A concrete hopper hangs behind a vehicle frame, held at each side by one bracket between its front wall and a frame rail. Full, it weighs 3.5 t, with its centre 405 mm behind the wall's front face. Heights count from the pump's axis. In the bracket's plane the wall reaches down to 230 mm below the axis. The rail is an upright 20 mm plate just outside the bracket. It covers 50 to 320 mm ahead of the wall; its lower edge falls from 280 to 420 mm below the axis over that length, and its upper edge lies near the axis for the first 170 mm and 260 mm above it beyond. The hopper must come off for repair. Expect jolts of twice the weight; 40 brackets a year.

Each side carries 17 kN on a long lever, so the bracket has to pass a moment more than a weight. I use a flat 20 mm S355 plate, laser cut, welded edge-on to the wall over 275 mm and bolted flat against the rail. At the wall the moment is 17 × 0.405 = 6.9 kN·m, or 27 MPa in the plate.

Eight M20 threads go right through the bracket, so the bolts enter from outside the rail and no nut has to be held behind it. I spread them as far as the rail allows, because distance from their centre is what cuts the force. The plate therefore widens from 275 mm at the wall to 440 mm at its far edge. The outermost bolt sees about 13 kN, and 26 kN in a jolt. Friction holds roughly 23 kN a bolt, so in the worst jolt that one may bed against its hole while the others still grip.

CAD program (build123d, mm):

```python
"""Pump bracket. X runs backward from the wall's back face, 25 mm behind its front face; Z is the height above the pump's axis."""

from collections import namedtuple
from functools import cache
from build123d import *

RAIL_Y, RAIL_T = 450, 20
RAIL_IN = RAIL_Y - RAIL_T
LUG_T = 20
HEAVY_T = 25
Bolts = namedtuple("Bolts", "d length places")  # each place is the middle of a head's bearing face, with Z out of the work
CUT = Mode.SUBTRACT
HERE = Location()
FACING = {"+Z": Rot(0, 0, 0), "-Z": Rot(180, 0, 0), "+X": Rot(0, 90, 0), "-X": Rot(0, -90, 0), "+Y": Rot(-90, 0, 0), "-Y": Rot(90, 0, 0)}
FLIP = FACING["-Z"]


def both(size, middle=0):
    return middle - size, middle + size


def on(way, x=0, y=0, z=0):
    """A place whose Z points that way."""
    return Pos(x, y, z) * FACING[way]


def side(y):
    """Sketch in x, z; extrudes toward -Y."""
    return Plane.XZ.offset(-y)


def outline(corners, plane=Plane.XY):
    """A sketch through corners (u, v), or (u, v, radius) where they are round."""
    with BuildSketch(plane, mode=Mode.PRIVATE) as sketch:
        Polygon(*[c[:2] for c in corners], align=None)
        for u, v, radius in (c for c in corners if len(c) == 3 and c[2]):
            fillet(sketch.vertices().sort_by_distance((u, v, 0))[0], radius)
    return sketch.sketch


def boss(places, d, length, mode=Mode.ADD):
    with Locations(places):
        Cylinder(d / 2, length, align=(Align.CENTER, Align.CENTER, Align.MIN), mode=mode)


def bore(places, d, length):
    boss(places, d, length, CUT)


def shanks(bolts, piece):
    """The bolts' places as the piece at that place sees them, with Z into the work."""
    return [piece.inverse() * p * FLIP for p in bolts.places]


def tap(bolts, piece=HERE):
    bore(shanks(bolts, piece), bolts.d, bolts.length + max(bolts.d / 2, 4))


HOPPER_SEAT = (-115, -230), (-115, -135), (-115, -40), (-200, -255), (-200, 0), (-280, -280), (-280, -110), (-280, 60)
PUMP_BOLTS = Bolts(20, 50, [on(w, x, y, z) for w, y in zip(("-Y", "+Y"), both(RAIL_Y)) for x, z in (*HOPPER_SEAT, (-1570, -250), (-1570, -170))])


@cache
def make_pump_bracket():
    # Eight bolts a side hold the full hopper by friction, with 13 kN on the outermost
    with BuildPart() as part:
        extrude(outline([(-HEAVY_T, -225), (-HEAVY_T, 50), (-200, 50, 100), (-315, 110, 30), (-315, -330, 30), (-90, -265, 60)], side(LUG_T)), LUG_T)
        tap(PUMP_BOLTS, Pos(0, -RAIL_IN, 0))
    return part.part


result = make_pump_bracket()
```
